The body is the travelling block of an air-driven gripper, so keep it light. Positions are from its front face (x), middle (y) and underside (z).

A 16 mm lift piston works at z 10 and a 14 mm grip piston at z 30, both at up to 0.7 MPa. The lift's ends fit 18 mm seats, 3.5 mm deep in front and 5 mm at the rear, where the piston enters. The grip's ends fit 15 mm seats, the front one with a 17 mm collar. Guide rods at y ±16, z 7 run in bushes of 9 x 10 and 8 x 8 mm, 40 mm over their outer ends.

A head 20 mm long and 44 mm wide sits over the front, from z 20.1 up. Four M3 screws hold it, at y ±9, z 23.8 and 37.25. Caps close the ends, each on four M2.5 screws: the lift's, front and rear, at y ±9.5, z 3.5 and y ±11, z 12.5; the grip's, at the rear, at y ±8.5, z 23.5 and 36.5. Four M5 hoses enter on one side. The other takes a 4 mm drop-in switch along the grip cylinder and two M3 screws, 12 mm apart. Mounting screws limit the lower width to 46.8 mm. 1,000 a year.

One stepped block holds both cylinders, so there is no joint between them to leak or shift. The lower part is 66.5 x 44 x 20 mm. The upper part, 24 x 20 mm, starts 20 mm back and leaves a deck for the head.

Low weight asks for aluminium: 6061-T6, milled, with both cylinder bores honed and hard anodised for the sliding seals. At 44 mm wide, 1.5 mm of wall remains outside the larger bushes and the mounting screws stay clear.

A port's edge would cut a passing seal. The lift bore is therefore opened to 16.8 mm from the rear to 3 mm past the port's centre, and the 15 mm grip seats likewise run 3 mm past theirs. The lift's 2 mm air passages cross above the guide bore.

The switch slot leaves the thinnest cylinder wall, 0.8 mm beside the rear grip seat. At 0.7 MPa that sees 0.7 x 7.5 / 0.8, about 7 MPa.

The model, in CadQuery:

```python
"""Body, drawn along its length: here z runs back from the front face, x across from the middle and y up from the underside.

The x, y and z of the text above are thus z, x and y here. The hoses are on the near side, -x, and the switch on the far side, +x.
"""

from math import radians, tan
import cadquery as cq

LEAD = 0.3  # lead-in of seats
DEBURR = 0.1  # mouths of threads and of holes near an edge
SEAL_LEAD_ANGLE = 60  # included angle of a mouth that a seal passes
DRILL_POINT = 140
PITCH = {2.5: 0.45, 3: 0.5, 4: 0.7, 5: 0.8}
BODY_L, BODY_W, DECK_H = 66.5, 44, 20
NARROW_W, NARROW_H = 24, 20
CORNER = 0.4
KEEL_BEVEL = 2  # the two lower edges
LIFT_Z, GRIP_Z = DECK_H / 2, DECK_H + NARROW_H / 2
PORT = 5  # M5 x 0.8 air port with a flat sealing face
PORT_THREAD, PORT_DEPTH, PASSAGE_D, PASSAGE_END = 5, 6.3, 2, 3
LIFT_PORTS, LIFT_PORT_Z = (4, 60), 16
GRIP_PORTS, GRIP_PORT_Z = (32, 58), 27.5
PAST_PORT = 3  # a port that a piston passes opens into a wider bore, so that the seal clears its edge
SWITCH_D, SWITCH_MOUTH, SWITCH_L = 4.2, 3, 30  # C-slot in the far side for a 4 mm drop-in magnetic switch
SWITCH_Y, SWITCH_Z = NARROW_W / 2 - 1.9, GRIP_Z + 2.6
FLAG_SCREW, FLAG_THREAD, FLAG_XS, FLAG_Z = 3, 5, (42, 54), 15  # far side, for the flag of the machine's two lift switches
CAP_SCREW = 2.5
CAP_THREAD = 6
LIFT_CAP_SCREWS = [(side * y, z) for side in (-1, 1) for y, z in ((9.5, 3.5), (11, 12.5))]
GRIP_CAP_SCREWS = [(y * 8.5, z * 6.5) for y in (-1, 1) for z in (-1, 1)]
LIFT_BORE = 16
LIFT_SEAT_D = 18
PLUG_L = 3.5
LIFT_ENTRY_D, LIFT_ENTRY_L = 16.8, BODY_L - LIFT_PORTS[1] + PAST_PORT  # the piston goes in here, from the rear
LIFT_GLAND_SEAT_L = 5
GUIDE_PITCH, GUIDE_Z = 32, 7
GUIDES = [(side * GUIDE_PITCH / 2, GUIDE_Z) for side in (-1, 1)]
OUTER_BUSH_D, OUTER_BUSH_L, INNER_BUSH_D, INNER_BUSH_L, INNER_BUSH_X = 9, 10, 8, 8, 26.5
GUIDE_RELIEF_D, GUIDE_WAY_D = 8.3, 7.2
HEAD_L = 20
HEAD_SCREW, HEAD_SCREW_Y, HEAD_SCREW_Z = 3, 9, 7.25
HEAD_THREAD = 7.8
HEAD_SCREWS = [(side * HEAD_SCREW_Y, HEAD_SCREW_Z) for side in (-1, 1)]
SUNK_SCREWS = [(side * HEAD_SCREW_Y, -6.2) for side in (-1, 1)]
GRIP_BORE = 14
GRIP_SEAT_D = 15  # both ports open into these seats
GRIP_GLAND_SEAT_L, GRIP_CAP_SEAT_L = GRIP_PORTS[0] + PAST_PORT - HEAD_L, BODY_L - GRIP_PORTS[1] + PAST_PORT
COLLAR_SEAT_D = 17
COLLAR_L = 1.5


def facing_back(z, y=0):
    return cq.Workplane("XY", origin=(0, y, z))


def facing_front(z, y=0):
    """A face that looks forward, with y still upward."""
    return cq.Workplane(cq.Plane((0, y, z), (-1, 0, 0), (0, 0, -1)))


def facing_side(x, y):
    """A side face, with its local x running back along the body."""
    return cq.Workplane(cq.Plane((x, y, 0), (0, 0, 1), (1 if x > 0 else -1, 0, 0)))


def drilled_depth(size, thread):
    return thread + 1.5 * PITCH[size] + DEBURR


def turned(*profile):
    """A round cutter with its mouth at the origin, from (radius, height) points."""
    return cq.Workplane("XZ").polyline([(0, 0), *profile]).close().revolve(360, (0, 0), (0, 1)).val()


def seat(d, depth, lead=LEAD, angle=90):
    """A flat-bottomed hole with a lead-in."""
    return turned(
        (d / 2 + lead, 0),
        (d / 2, -lead / tan(radians(angle / 2))),
        (d / 2, -depth),
        (0, -depth),
    )


def tapped_hole(size, thread):
    core, depth = size - PITCH[size], drilled_depth(size, thread)
    return turned(
        (size / 2 + DEBURR, 0),
        (size / 2, -DEBURR),
        (size / 2, -thread),
        (core / 2, -thread),
        (core / 2, -depth),
        (0, -depth - core / 2 / tan(radians(DRILL_POINT / 2))),
    )


def air_port():
    core = PORT - PITCH[PORT]
    return turned(
        (PORT / 2 + DEBURR, 0),
        (PORT / 2, -DEBURR),
        (PORT / 2, -PORT_THREAD),
        (core / 2, -PORT_THREAD),
        (core / 2, -PORT_DEPTH),
        (0, -PORT_DEPTH),
    )


def placed(cutter, face, points=((0, 0),)):
    return face.pushPoints(points).eachpoint(lambda loc: cutter.moved(loc), True)


# Both cylinder bores are honed to Ra 0.4 and hard anodised
body = (
    cq.Workplane("XY")
    .box(BODY_W, DECK_H, BODY_L, centered=(True, False, False))
    .edges("|Z and <Y")
    .chamfer(KEEL_BEVEL)
    .edges("|Z and >Y")
    .chamfer(CORNER)
)
narrow = (
    cq.Workplane("XY", origin=(0, DECK_H, HEAD_L))
    .box(NARROW_W, NARROW_H, BODY_L - HEAD_L, centered=(True, False, False))
    .faces(">Y")
    .edges()
    .chamfer(CORNER)
)
body = body.union(narrow)

# Rear face
body = (
    body.cut(placed(seat(LIFT_SEAT_D, LIFT_GLAND_SEAT_L, angle=SEAL_LEAD_ANGLE), facing_back(BODY_L, LIFT_Z)))
    .copyWorkplane(facing_back(BODY_L, LIFT_Z))
    .hole(LIFT_ENTRY_D, LIFT_ENTRY_L)
    .cut(placed(seat(LIFT_BORE, BODY_L, angle=SEAL_LEAD_ANGLE), facing_back(BODY_L - LIFT_ENTRY_L, LIFT_Z)))
    .cut(placed(seat(GRIP_SEAT_D, GRIP_CAP_SEAT_L, angle=SEAL_LEAD_ANGLE), facing_back(BODY_L, GRIP_Z)))
    .cut(placed(tapped_hole(CAP_SCREW, CAP_THREAD), facing_back(BODY_L, GRIP_Z), GRIP_CAP_SCREWS))
    .cut(placed(seat(OUTER_BUSH_D, OUTER_BUSH_L), facing_back(BODY_L), GUIDES))
)
for d, depth in (
    (GUIDE_RELIEF_D, BODY_L - INNER_BUSH_X - INNER_BUSH_L),
    (INNER_BUSH_D, BODY_L - INNER_BUSH_X),
    (GUIDE_WAY_D, None),
):
    body = body.copyWorkplane(facing_back(BODY_L)).pushPoints(GUIDES).hole(d, depth)
body = (
    body.cut(placed(tapped_hole(CAP_SCREW, CAP_THREAD), facing_back(BODY_L), LIFT_CAP_SCREWS))
    .copyWorkplane(facing_back(BODY_L))
    .pushPoints([(SWITCH_Y, SWITCH_Z)])
    .hole(SWITCH_D, SWITCH_L)
)

# Far side
switch_mouth = (
    cq.Workplane("YZ", origin=(SWITCH_Y, 0, 0))
    .center(SWITCH_Z, BODY_L)
    .slot2D(2 * SWITCH_L + SWITCH_MOUTH, SWITCH_MOUTH, 90)
    .extrude(SWITCH_D)
)
body = body.cut(switch_mouth).cut(
    placed(tapped_hole(FLAG_SCREW, FLAG_THREAD), facing_side(BODY_W / 2, FLAG_Z), [(x, 0) for x in FLAG_XS])
)

# Front faces of the deck and of the narrow part
body = (
    body.cut(placed(seat(LIFT_SEAT_D, PLUG_L, angle=SEAL_LEAD_ANGLE), facing_front(0, LIFT_Z)))
    .cut(placed(tapped_hole(CAP_SCREW, CAP_THREAD), facing_front(0), LIFT_CAP_SCREWS))
    .cut(placed(seat(COLLAR_SEAT_D, COLLAR_L), facing_front(HEAD_L, GRIP_Z)))
    .cut(
        placed(
            seat(GRIP_SEAT_D, GRIP_GLAND_SEAT_L - COLLAR_L, angle=SEAL_LEAD_ANGLE),
            facing_front(HEAD_L + COLLAR_L, GRIP_Z),
        )
    )
    .cut(placed(seat(GRIP_BORE, BODY_L, angle=SEAL_LEAD_ANGLE), facing_front(HEAD_L + GRIP_GLAND_SEAT_L, GRIP_Z)))
    .cut(placed(tapped_hole(HEAD_SCREW, HEAD_THREAD), facing_front(HEAD_L, GRIP_Z), HEAD_SCREWS + SUNK_SCREWS))
)

# Near side
lift_ports = [(x, 0) for x in LIFT_PORTS]
body = body.cut(placed(air_port(), facing_side(-NARROW_W / 2, GRIP_PORT_Z), [(x, 0) for x in GRIP_PORTS]))
# The lift's passages cross above the near guide rod
body = (
    body.cut(placed(air_port(), facing_side(-BODY_W / 2, LIFT_PORT_Z), lift_ports))
    .copyWorkplane(facing_side(-BODY_W / 2, LIFT_PORT_Z))
    .pushPoints(lift_ports)
    .hole(PASSAGE_D, BODY_W / 2 - PASSAGE_END)
)

result = body
```
